This panel closes the front of a bag sealer and carries its timer. Taking the dial's shaft as datum, the casting behind has an opening 47 mm wide from 14 mm below to 35 mm above, whose upper corners are cut off from 27.6 mm above to leave 33 mm at the top, and M3 threads 27 mm to each side at 19.5 mm below and on the centre line 40.5 mm above. The flat front face ends 27 mm below the shaft, and narrows at 42° from 28 mm above it. A circuit board lies 7.5 mm behind the panel, with 3.2 mm holes 18.5 mm to each side and 1 mm above. Its 6 mm shaft turns through 280°, and a 5 mm lamp sits 17 mm right and 7 mm below. Mains voltage lies behind; 50,000 a year.

Mains parts behind a panel that fingers touch call for an insulating, flame-retardant plastic: black ABS V0, injection-moulded with a straight pull. The plate is 2.5 mm thick, 63 mm wide and 70 mm high, with its upper corners cut back to follow the narrowing face. It overlaps the opening by about 8 mm at the sides and more below, which leaves room for three 3.4 mm screw holes outside the opening.

Two 6 mm bosses on the back, 7.5 mm long, set the board's distance. Their 2.3 mm pilots take 2.9 mm tapping screws and stop 1.5 mm short of the front, so the board's screws stay out of sight. Board and cover therefore come out as one module.

The shaft gets a 6.6 mm hole and the lamp 5.2 mm. Eight ticks, 0.4 mm deep, are spread over the 280° on a 12 mm radius. They are formed by the cavity and need no printing.

The part in FreeCAD (millimetres):

```python
"""Timer cover."""

import math

import FreeCAD as App
import Part
from FreeCAD import Vector


WALL = 2.5
WALL_DRAFT = 3
RIB_DRAFT = 0.6
PILOT, CLEAR, BOSS = 2.3, 3.4, 6  # for 2.9 mm tapping screws and M3
COVER_EDGE = [(31.5, -24, 3), (31, 27, 4), (10, 46, 4)]
COVER_SCREWS = [(-27, -19.5), (27, -19.5), (0, 40.5)]
BOARD_GAP = 7.5
BOARD_SCREWS = [(-18.5, 1), (18.5, 1)]
LAMP_AT = (17, -7)
DIAL_SWEEP, DIAL_TICKS = 280, 8
SHAFT_D = 6


def mirrored(edge):
    """All corners of a symmetric outline, from those on its right."""
    return [*edge, *[(-x, *rest) for x, *rest in reversed(edge)]]


def outline(corners, z=0, inset=0):
    """A wire at height z from corners (x, y, radius), moved inward by inset."""
    points = [Vector(x, y, z) for x, y, _ in corners]
    arcs = []
    for i, (_, _, radius) in enumerate(corners):
        point = points[i]
        back = (points[i - 1] - point).normalize()
        ahead = (points[(i + 1) % len(points)] - point).normalize()
        inward = (back + ahead).normalize()
        half = back.getAngle(ahead) / 2
        centre = point + inward * (radius / math.sin(half))
        reach = radius / math.tan(half)
        scale = (radius - inset) / radius
        start = centre + (point + back * reach - centre) * scale
        middle = centre - inward * (radius - inset)
        end = centre + (point + ahead * reach - centre) * scale
        arcs.append(Part.Arc(start, middle, end))
    edges = []
    for i, arc in enumerate(arcs):
        edges.append(Part.LineSegment(arcs[i - 1].EndPoint, arc.StartPoint).toShape())
        edges.append(arc.toShape())
    return Part.Wire(edges)


corners = mirrored(COVER_EDGE)
inset = WALL * math.tan(math.radians(WALL_DRAFT))
cover = Part.makeLoft([outline(corners), outline(corners, WALL, inset)], True, True)
top = max(cover.Faces, key=lambda face: face.CenterOfMass.z)
cover = cover.makeFillet(0.8, top.Edges)

# Round bosses widen upward by the draft, their pilot holes narrow
slope = math.tan(math.radians(RIB_DRAFT))
bosses, pilots = [], []
for x, y in BOARD_SCREWS:
    foot = Vector(x, y, -BOARD_GAP)
    bosses.append(Part.makeCone(BOSS / 2, BOSS / 2 + BOARD_GAP * slope, BOARD_GAP, foot))
    depth = BOARD_GAP + 1
    pilots.append(Part.makeCone(PILOT / 2, PILOT / 2 - depth * slope, depth, foot))
cover = cover.fuse(bosses).cut(pilots)

holes = []
for places, d in ((COVER_SCREWS, CLEAR), ([LAMP_AT], 5.2), ([(0, 0)], SHAFT_D + 0.6)):
    for x, y in places:
        holes.append(Part.makeCylinder(d / 2, WALL + 2, Vector(x, y, -1)))
cover = cover.cut(holes)

tick = Part.makeBox(4, 1, 1, Vector(12 - 4 / 2, -1 / 2, WALL - 0.4))
ticks = []
for i in range(DIAL_TICKS):
    angle = 90 - DIAL_SWEEP / 2 + i * DIAL_SWEEP / (DIAL_TICKS - 1)
    ticks.append(tick.rotated(Vector(0, 0, 0), Vector(0, 0, 1), angle))
cover = cover.cut(ticks)

result = cover
Part.show(result)
```
